Users of a flow cytometer reach through its front panel to place an open sample tube. Behind that opening we need a left wall and a back wall that shut off hoses, pumps and electronics. In mm: x forward, y to the user's right, z above the bench.

The bay lies between floor (z 18) and deck (z 168.6). Its left face is at y 10, its back at x 45, the front panel's inside at x 199.7. On the right a fixed wall has its face at y 165.7. That wall's flanges, 2.3 thick, cross the back wall's path: on the floor from y 131, under the deck from y 144.

M4 screws, x/y: from below 85/-3 and 150/-3, from above 150/-3. A loose drip tray lies on the bay's floor from y 23 to 129 and must lie flat.

The walls are in view, get splashed with samples and dilute bleach, and are wiped with ethanol. They carry part of the deck's load, at most 128 N in all. Quantity: 600 a year.

Left and back wall are one sheet with an upright bend between them, so the corner between them has no seam. It is aluminium 5052-H32 of 2.28 mm, laser-cut and folded, with powder coating against splashes and wiping.

Flanges at floor and deck, 96 mm long and 26 mm wide, carry press-in nuts for the three screws. They point left, out of the bay. Turned inward, the lower one would reach y 36 and lie under the drip tray. Even with all 128 N on the upper flange, in line with its screw and so 14.1 mm left of the wall's middle, the wall below it sees 128 / (96 x 2.28) = 0.6 MPa of pressure and 128 x 14.1 / (96 x 2.28^2 / 6) = 22 MPa of bending. The sheet yields at about 160 MPa.

The back wall is 155 mm wide and has no screws of its own; the bend holds it. At its right edge it is notched round the fixed wall's two flanges with 0.3 mm to spare, so it closes the bay almost fully. The same gap at floor, deck and front panel lets the part go in without being forced. It goes in before deck and front panel: as the fixed wall's upper flange covers the last 21 mm of the back wall, the part is lowered 30 mm too far left and then slid right.

The part in OpenSCAD (millimetres):

```openscad
/* Sample bay. The origin is the outer corner between left and back wall, at x 45 and y 10 of the brief; z is from the bench. */

$fn = 96;

THICK = 3.04;
THIN = 2.28;
FRONT = 202;
LOW = 15;
FLOOR = LOW + THICK;
LIP = 26;
DECK_TOP = 175;
DECK_T = 6.35;
DECK_LOW = DECK_TOP - DECK_T;
WALL_Y = 168;
BAY_X = 45;
BAY_Y = 10;
CLINCH_4 = 5.4;  // hole
FLOOR_SCREWS = [[85, -3], [150, -3]];
WALL_FOOT = 37;
WALL_LIP = 24;
DECK_SCREW = [150, -3];

GAP = 0.3;
LENGTH = FRONT - THIN - GAP - BAY_X;
DEPTH = WALL_Y - THIN - GAP - BAY_Y;
LIP_X = 72;
LIP_LENGTH = 96;
CORNER_R = 2;
eps = 0.01;

// Bent sheet with its outer corner at the origin: the sheet runs along x, its flange along y.
module fold(run, height, t = THIN) {
    polygon(concat(
        [[run, 0], [run, t]],
        [for (i = [0:24]) let (a = 270 - i * 90 / 24) [2 * t + t * cos(a), 2 * t + t * sin(a)]],
        [[t, height], [0, height]],
        [for (i = [0:24]) let (a = 180 + i * 90 / 24) [2 * t + 2 * t * cos(a), 2 * t + 2 * t * sin(a)]]
    ));
}

// Room in the back wall for a flange of the fixed wall, with the corner beside it rounded.
module notch(reach) {
    start = WALL_Y - reach - GAP - BAY_Y;
    side = THIN + GAP;
    translate([-1, start, -side])
        cube([THIN + 2, WALL_Y - start, 2 * side]);
    difference() {
        translate([-1, DEPTH - CORNER_R, side - eps])
            cube([THIN + 2, CORNER_R + eps, CORNER_R + eps]);
        translate([-2, DEPTH - CORNER_R, side + CORNER_R])
            rotate([0, 90, 0])
                cylinder(r = CORNER_R, h = THIN + 4);
    }
}

// The lower and upper rims of the left wall, with z pointing into the sheet.
module at_rims() {
    translate([LIP_X, THIN, FLOOR]) children();
    translate([LIP_X, THIN, DECK_LOW]) mirror([0, 0, 1]) children();
}

module relief() {
    translate([-LIP_LENGTH / 2 - THIN, -THIN - 1, -1])
        cube([LIP_LENGTH + 2 * THIN, THIN + 2, 2.5 * THIN + 1]);
}

module lip() {
    rotate([0, -90, 180])
        linear_extrude(LIP_LENGTH, center = true)
            fold(2.5 * THIN + eps, LIP);
}

module bore(place, z, deep = 12) {
    translate([place.x - BAY_X, place.y - BAY_Y, z])
        cylinder(d = CLINCH_4, h = 2 * deep, center = true);
}

difference() {
    union() {
        difference() {
            translate([0, 0, FLOOR + GAP])
                linear_extrude(DECK_LOW - FLOOR - 2 * GAP)
                    fold(LENGTH, DEPTH);
            // the back wall closes round the fixed wall's flanges
            translate([0, 0, FLOOR]) notch(WALL_FOOT);
            translate([0, 0, DECK_LOW]) mirror([0, 0, 1]) notch(WALL_LIP);
            at_rims() relief();
        }
        at_rims() lip();
    }
    for (c = FLOOR_SCREWS) bore(c, FLOOR);
    bore(DECK_SCREW, DECK_LOW);
}
```
